Please design the bottom skin for the last bay of a welded box deck. Datum: the deck's centre line, at the middle of a 40 mm bulkhead; y runs forward.

- A 12 mm floor plate of the next bay butts on at y = 0. The bay ends at y = 485.
- Above lie a spine 60 wide on the centre line and side bars from x = ±650 to ±680. The skin goes on last, so nobody can weld from inside.
- On each side a cylinder of 140 diameter, centred at x = ±230, comes out downward. It lies lengthwise, from y = 50 to beyond the bay's end, which is open. Its pin is drawn outboard as far as x = ±448.
- A cover of 400 x 470 closes each opening. It is centred at x = ±315, y = 240, with M6 screws at ±183 across and -190, 0 and 190 along.

Deck bending puts 150 kN of tension along the skin. Keep within 20 mm below the bars. 12 a year.

The plate has to close the box and still let two cylinders out. It is laser-cut from 12 mm S355, which matches the neighbouring floor at the butt seam. It is 1,330 wide, so it laps each side bar by 15 and leaves a ledge for the outer weld.

Each opening runs from x = 150 to 480. That passes the cylinder, whose inner flank is at 160, and the pin drawn out to 448. The openings start at y = 22, just past the bulkhead's face, and are open at the front.

What remains is a centre strip of 300 and two outer strips of 185. Less a weld slot of 24, that is 646 x 12 mm, and 150 kN gives 19 MPa.

Two slots of 100 x 24 over the spine let it be welded from below. The cover's holes are tapped M6 in the plate, 18 from the opening's edge. The lower cut edges are broken by 0.3 for the paint, except at the butt seam. The covers begin only 5 from that seam, and a bead in 12 mm plate reaches further than that, so they wouldn't lie flat on it. I have it ground flush underneath from x = 110 to 520 on each side, before painting.

The model, in build123d:

```python
"""Front floor."""

from collections import Counter
from math import cos, pi, radians, sin, sqrt
from build123d import *

def polar(radius, angle, about=(0, 0)):
    return about[0] + radius * cos(radians(angle)), about[1] + radius * sin(radians(angle))


def grid(xs, ys):
    return [(x, y) for x in xs for y in ys]


SIDES = (1, -1)  # right, left
EDGE_BREAK, SMALL_HOLE = 0.3, 32  # cut edges that a hand meets are broken before they are coated; holes under that size are only deburred
DECK_L = 6250
SKIN = 12
TAIL_RIBS_Y = (700, 1440)
FLOOR_W = 1330
ACCESS_X = 315
ACCESS = (330, 400)
SLOT_WELD, SLOT_WELD_PITCH = (100, 24), 300  # the floors are welded to the spine through these
ACCESS_SCREWS = grid((-183, 183), (-190, 0, 190))
BOGIE_Y = 1770
ARM, ARM_ANGLE, LEVER, LIFT_ANGLE = 360, 18, 110, 30
PLATE = 40
ROCKER = (BOGIE_Y + ARM * cos(radians(ARM_ANGLE)), 95)
LEAN = LIFT_ANGLE / 2
ROCKER_TIP = polar(LEVER, 90 - LEAN, ROCKER)
SWING = (6450, ROCKER[1] + 2 * LEVER * cos(radians(LEAN)))
SWING_TIP = polar(LEVER, LEAN - 90, SWING)
CYL_CLOSED = 560
ANCHOR_Z = 142
ANCHOR_BACK = 70
CYL_RUN = sqrt(CYL_CLOSED**2 - (ROCKER_TIP[1] - ANCHOR_Z) ** 2)
TIP_TRAVEL = 2 * LEVER * sin(radians(LEAN))
REAR_ANCHOR = (ROCKER_TIP[0] + CYL_RUN, ANCHOR_Z)
FRONT_ANCHOR = (SWING_TIP[0] - TIP_TRAVEL - CYL_RUN, ANCHOR_Z)
BULKHEADS_Y = (REAR_ANCHOR[0] + ANCHOR_BACK + PLATE / 2, FRONT_ANCHOR[0] - ANCHOR_BACK - PLATE / 2)
ACCESS_Y = (sum(TAIL_RIBS_Y) / 2, BULKHEADS_Y[1] + PLATE / 2 + ACCESS[1] / 2 + 20)
HEAD_T = 10
HEAD_IN = DECK_L + HEAD_T
FOOT = (Align.CENTER, Align.MIN)
CUT = Mode.SUBTRACT


def holes(diameter, points):
    """Round holes in the open sketch."""
    with Locations(*points):
        Circle(diameter / 2, mode=CUT)


def rims(*faces):
    """The cut edges round these faces and their openings; screw holes and the lines of bends are left out."""
    edges = [edge for face in faces for wire in face.wires() if wire.length > SMALL_HOLE * pi for edge in wire.edges()]
    return [edge for edge, count in Counter(edges).items() if count == 1]


def break_edges(edges, seams_y=()):
    """Chamfers these cut edges of the open part; those in a butt seam are left for the weld."""
    chamfer([edge for edge in edges if all(abs(edge.center().Y - y) > 0.01 for y in seams_y)], EDGE_BREAK)


start = BULKHEADS_Y[1]
end = HEAD_IN
access_y = ACCESS_Y[1]
open_end = True
driver_holes = ()
guard_holes = ()

with BuildPart() as floor:
    with BuildSketch():
        Rectangle(FLOOR_W, end - start, align=FOOT)
        for s in SIDES if access_y else ():
            with Locations((s * ACCESS_X, access_y - ACCESS[1] / 2 - start - 18 * open_end)):
                RectangleRounded(ACCESS[0], ACCESS[1] + 150 * open_end, SKIN, align=FOOT, mode=CUT)
            holes(6, [(s * ACCESS_X + x, access_y - start + y) for x, y in ACCESS_SCREWS])
        count = round((end - start) / SLOT_WELD_PITCH)
        with Locations((0, (end - start) / 2)), GridLocations(0, (end - start) / count, 1, count):
            SlotOverall(*SLOT_WELD, rotation=90, mode=CUT)
        if driver_holes:
            holes(20, [(x, y - start) for x, y in driver_holes])
        if guard_holes:
            holes(12, [(x, y - start) for x, y in guard_holes])
    extrude(amount=SKIN)
    # The butt seam at y = 0 is ground flush underneath, from x = 110 to 520 on each side: the covers begin 5 from it
    break_edges(rims(floor.faces().sort_by(Axis.Z)[0]), [BULKHEADS_Y[1] - start])

result = floor.part
```
